Background: the head of a bird-shaped toy quadcopter has two green eyes that show a child which way it faces. One bought LED must light both.

Measured with x forward from the middle of the four rotors, y left from the centreline and z from the ground:

- Eye openings in the canopy: corners (40.5, 5.1), (47, 5.3), (44, 8.5), (40.5, 7.2), and mirrored; 0.05 mm larger all round at z 38.2, narrowing upward by 1°.
- Canopy skin: 1 mm thick, its outer face between about z 40 and 43.5 at the eyes.
- LED: 3 mm, green, on the centreline at x 43.4, entering from below; flange 3.8 mm wide and 1 mm thick, pins 1.5 mm below that.
- Deck under the pins: z 34.5.
- Canopy boss behind: ends at x 40. Wall in front: begins at x 47.2.
- The piece is glued in from inside and must survive 1 m drops.
- Yearly need: 100,000.

Both eyes take light from one LED on the centreline, so I join them by a bridge and mould the whole as one clear green piece. Polycarbonate passes the light and stands knocks better than acrylic.

The bridge is 1.1 mm thick and runs from x 40.8 to 46, between the boss and the wall. Its 3.1 mm hole takes the LED, whose flange stops against the underside at z 38.2. That leaves the LED's pins 1.2 mm above the deck.

Each eye is a solid block that rises from the bridge through its opening and ends 0.15 mm proud of the skin's general surface, so that its edge catches the light. The blocks taper by 1° upward. They slip into the openings from below and leave the mould the same way, without slides.

Bridge and blocks alone wouldn't stop the piece at that height: the bridge's top, at z 39.3, lies over 1 mm below the skin, and the blocks would wedge only 2.9 mm further up (0.05 / tan 1°). So a ledge on each block's inner side, 4 mm long and about 1 mm wide, rises from the bridge to the skin's underside, with the same taper of 1°. The piece is pressed home until both ledges bear, and held there until the glue has set.

The part in build123d (millimetres):

```python
"""Eye lens."""

import functools
import math
from build123d import *

DECK = 34.5  # top of the deck
DRAFT = 1
PLAY = 0.1  # across the LED, in its hole
CANOPY_SHARES = (0, 0.3, 0.55, 0.8, 0.94)
CANOPY = [
    (-54, 17.5, (34.9, 34.9, 34.8, 34.6, 33.8)),
    (-43, 17.5, (37.0, 36.5, 36.0, 35.5, 34.6)),
    (-32, 17.5, (39.2, 38.9, 38.1, 37.2, 35.8)),
    (-20, 17.5, (41.0, 40.3, 39.0, 38.2, 36.5)),
    (-8, 17.5, (42.3, 41.3, 39.9, 38.8, 36.8)),
    (4, 17.5, (43.6, 42.9, 41.6, 39.5, 37.0)),
    (16, 17.5, (45.0, 44.3, 42.8, 40.0, 37.1)),
    (28, 17.2, (46.0, 45.0, 43.0, 39.8, 36.9)),
    (39, 15, (45.5, 44.3, 42.2, 39.1, 36.4)),
    (49, 11.3, (43.3, 42.2, 40.4, 37.9, 35.8)),
    (58, 6.8, (40.2, 39.5, 38.3, 36.5, 35.0)),
]
CANOPY_WALL = 1
EYE = [(40.5, 5.1), (47, 5.3), (44, 8.5), (40.5, 7.2)]
EYE_LEDGE = [(41.5, 4.2), (45.5, 4.2), (45.5, 5.6), (41.5, 5.6)]  # its outer side runs into the eye
EYE_BRIDGE, EYE_LED_X = 38.2, 43.4
LED_D = 3


def slope(angle):
    return math.tan(math.radians(angle))


def both_sides(half):
    """A whole outline from its left half, which runs from the front to the rear."""
    return [*half, *((x, -y) for x, y in reversed(half))]


def inset(outline, by):
    """The outline with its edges moved inward: all by one size, or each by its own."""
    sides = list(zip(outline, [*outline[1:], outline[0]]))
    turn = math.copysign(1, sum(a[0] * b[1] - b[0] * a[1] for a, b in sides))
    lines = []
    for (a, b), step in zip(sides, by if isinstance(by, list) else [by] * len(sides)):
        nx, ny = turn * (a[1] - b[1]) / math.dist(a, b), turn * (b[0] - a[0]) / math.dist(a, b)
        lines.append((nx, ny, nx * a[0] + ny * a[1] + step))
    return [((c * e - f * b) / (a * e - d * b), (a * f - d * c) / (a * e - d * b)) for (a, b, c), (d, e, f) in zip([lines[-1], *lines], lines)]


def between(first, z0, second, z1, plane=Plane.XY):
    """A straight-sided solid from one outline to another."""
    with BuildPart() as solid:
        for outline, level in ((first, z0), (second, z1)):
            with BuildSketch(plane.offset(level)):
                Polygon(*outline, align=None)
        loft(ruled=True)
    return solid.part


def prism(outline, z0, z1, draft=0, plane=Plane.XY):
    """The outline at z0, drawn in by the draft toward z1."""
    if draft:
        return between(outline, z0, inset(outline, abs(z1 - z0) * slope(draft)), z1, plane)
    with BuildPart() as solid:
        with BuildSketch(plane.offset(min(z0, z1))):
            Polygon(*outline, align=None)
        extrude(amount=abs(z1 - z0), dir=plane.z_dir)
    return solid.part


def turned(profile, start=0, end=360):
    """A profile of (radius, height) turned about Z between two angles; a third size rounds that corner."""
    with BuildPart() as solid:
        with BuildSketch(Plane.XZ.rotated((0, 0, start))) as section:
            Polygon(*(corner[:2] for corner in profile), align=None)
            for *corner, radius in (corner for corner in profile if len(corner) == 3):
                fillet(section.vertices().sort_by_distance(corner)[0], radius)
        revolve(axis=Axis.Z, revolution_arc=end - start)
    return solid.part


def post(at, d, z0, z1, draft=DRAFT, plane=Plane.XY):
    """A round boss or core pin, d across at z0 and thinner by the draft toward z1."""
    return plane.location * Pos(*at) * turned([(0, z0), (d / 2, z0), (d / 2 - abs(z1 - z0) * slope(draft), z1), (0, z1)])


def pair(shape):
    return [shape, shape.mirror(Plane.XZ)]


@functools.cache
def hull(depth=0):
    """The canopy's skin, or the surface that lies so deep under it, closed well below the deck."""
    with BuildPart() as solid:
        for k, (x, half, heights) in enumerate(CANOPY):
            before, after = CANOPY[max(k - 1, 0)], CANOPY[min(k + 1, len(CANOPY) - 1)]
            narrowing = (after[1] - before[1]) / (after[0] - before[0])
            line = [*(Vector(half * share, z) for share, z in zip(CANOPY_SHARES, heights)), Vector(half + 0.45, DECK - 3)]
            ways = [Vector(1, 0), *((c - b).normalized() + (b - a).normalized() for a, b, c in zip(line, line[1:], line[2:])), Vector(0.1, -1)]
            line = [p + Vector(way.normalized().Y * math.hypot(1, narrowing), -way.normalized().X * 1.03) * depth for p, way in zip(line, ways)]
            with BuildSketch(Plane.YZ.offset(x)):
                with BuildLine():
                    arch = Spline(*(Vector(-p.X, p.Y) for p in line[:0:-1]), *line)
                    Line(arch @ 1, arch @ 0)
                make_face()
        loft()
    return solid.part


def eye_prism(less=0):
    return prism(inset(EYE, less - 0.05), EYE_BRIDGE, 47, DRAFT)


@functools.cache
def make_eye_lens():
    """Both eyes on one bridge, which holds their LED."""
    with BuildPart() as lens:
        add([eye & hull(-0.15) for eye in pair(eye_prism(0.05))])
        add(prism(both_sides([(46, 5.7), (40.8, 5.7)]), EYE_BRIDGE, EYE_BRIDGE + 1.1))
        add([ledge & hull(CANOPY_WALL) for ledge in pair(prism(EYE_LEDGE, EYE_BRIDGE + 0.5, 47, DRAFT))])  # stop under the skin, and set the eyes' height
        add(post((EYE_LED_X, 0), LED_D + PLAY, EYE_BRIDGE - 1, 47, 0), mode=Mode.SUBTRACT)
    return lens.part


result = make_eye_lens()
```
